A forearm cradle swivels on two ball bearings, 6 × 13 × 5 mm, along a 6 mm shoulder screw. One of these rings goes at each end of the bearing stack, between a bearing's inner ring, 8.2 mm across at its face, and flat metal: below, the top of the cradle's carrier; above, the screw's 10 mm head.

Take the lower bearing's underside as the datum. The housing that holds the bearings has a lip there with an 11 mm bore, which reaches 1 mm below the datum and must not rub on the carrier. The screw clamps the whole stack, which carries 40 N and a tipping moment of 4.8 N m. Two go into each arm, so 400 are made a year.

The ring must touch the bearing's inner ring and nothing that turns against it, yet offer a broad face to the metal it is clamped on. So it has a step. A nose 8 mm across and 0.5 mm high meets the inner ring, and a body 10.6 mm across and 1 mm high meets the carrier or the screw head.

Together they are 1.5 mm thick, which holds the housing's 1 mm lip 0.5 mm off the carrier. The body runs 0.2 mm clear inside the 11 mm lip, which also centres the ring while the screw goes in. The bore is 6.1 mm, free on the shoulder.

It is turned, drilled and parted from 303 stainless bar, which needs no coating that could wear off a clamped face. The parted face is ground to thickness, because it sets the bearings square.

CAD program (CadQuery, mm):

```python
"""Pivot ring, as the lower one lies: z runs up from its broad face on the carrier, so the lower bearing's underside is at z = 1.5. The upper ring is turned over."""

import cadquery as cq

PIVOT_BEARING = (6, 13, 5)
PIVOT_RING = 1.5
PIVOT_RING_D = 8
PIVOT_LIP_D = 11
PIVOT_PLAY = 0.4

PIVOT_BORE = PIVOT_BEARING[0] + 0.1
SPACER_NOSE = 0.5

result = (
    cq.Workplane("XY")
    .circle((PIVOT_LIP_D - PIVOT_PLAY) / 2)
    .extrude(PIVOT_RING - SPACER_NOSE)
    .faces(">Z")
    .edges()
    .chamfer(0.1)
    .faces(">Z")
    .workplane()
    .circle(PIVOT_RING_D / 2)
    .extrude(SPACER_NOSE)
    .faces(">Z")
    .workplane()
    .hole(PIVOT_BORE)
    .edges(cq.selectors.RadiusNthSelector(0))
    .chamfer(0.1)
)
```
